The brush arms of a hull cleaner are sprung by a coil in a greased aluminium barrel. This part closes the barrel's outer end and guides the end of the shaft inside. Depths are from the barrel's end face, inward negative.
- Barrel: 55 mm outside, with an M46 x 1.5 thread 8 mm deep.
- Shaft: an 11.9 mm stainless stub from -8.5 to +3.5, on a 43 mm disc whose face is at -8.5. It turns 26 degrees back and forth as the arm follows the hull.
- The spring loads the stub sideways with up to about 1 kN.
- It must unscrew for regreasing.
- Tether and lines drag over the outer end and must not catch on a corner.
- Sea water, 20 a year.

Closing the barrel and guiding the stub can be one piece if the material is a bearing itself. Acetal is, against stainless steel, and it doesn't seize in an aluminium thread in the sea. I turn it from rod, with the thread and the bore in one chucking so that the stub runs central.

The M46 x 1.5 thread ends 8 mm deep, behind a 2 mm relief, and a flange of 50 x 2 mm stops it on the end face. That leaves 0.5 mm to the shaft's disc.

The bore is 12 mm, blind, and ends at +5, so the stub never touches bottom. Between the 0.5 mm chamfers at the bore's mouth and the stub's tip, the stub bears on 10.5 mm of length: 1,000 / (12 x 10.5) = 8 MPa, which acetal takes at this slow swing. The blind end also means that no seal is needed round this end of the shaft.

Outside the flange stands a 36 mm knob that ends at +29. Its end is rounded to 12 mm, so a line slides off.

On a knob that is round all over, a greasy hand slips and no wrench fits, so a cap that sits tight after months in the sea can't be relied on to unscrew. This one therefore has two flats 30 mm apart for a wrench, each 3 mm deep and 20 mm wide. They are milled from the flange right out through the rounded end, so that they leave no ledge for a line.

CAD program (build123d, mm):

```python
"""Barrel cap. Closes the barrel, and is the outer bearing of the pivot shaft."""

from build123d import *

LEAD_IN = 0.5
CAP_THREAD = (46, 1.5, 8)
CAP_D, CAP_L, CAP_FLANGE = 36, 29, (50, 2)
CAP_FLATS = 30  # across the knob, for a wrench
STUB_D = 12
STUB_L = 12


def turned(*corners):
    """Half section of a turned piece through corners (diameter, z) or (diameter, z, chamfer)."""
    points, line = [Vector(c[0] / 2, c[1]) for c in corners], []
    for k, corner in enumerate(corners):
        ways = [(points[j % len(points)] - points[k]).normalized() for j in (k - 1, k + 1)]
        line += [points[k] + way * corner[2] for way in ways] if len(corner) > 2 else [points[k]]
    return Plane.XZ * Face(Wire.make_polygon(line))


(thread, _, length), (flange, thick) = CAP_THREAD, CAP_FLANGE
with BuildPart() as cap:
    revolve(turned((0, STUB_L + 1 - length), (STUB_D, STUB_L + 1 - length), (STUB_D, -length, LEAD_IN), (thread, -length, 1), (thread, -2), (thread - 2, -2), (thread - 2, 0), (flange, 0),
                   (flange, thick, LEAD_IN), (CAP_D, thick), (CAP_D, CAP_L), (0, CAP_L)), Axis.Z)
    fillet(cap.edges().sort_by(Axis.Z)[-1], 12)
    with BuildSketch(Plane.XY.offset(thick)):  # the flats run out through the rounded end, and leave no ledge
        Circle(CAP_D)
        Rectangle(3 * CAP_D, CAP_FLATS, mode=Mode.SUBTRACT)
    extrude(amount=CAP_L - thick, mode=Mode.SUBTRACT)

result = cap.part
```
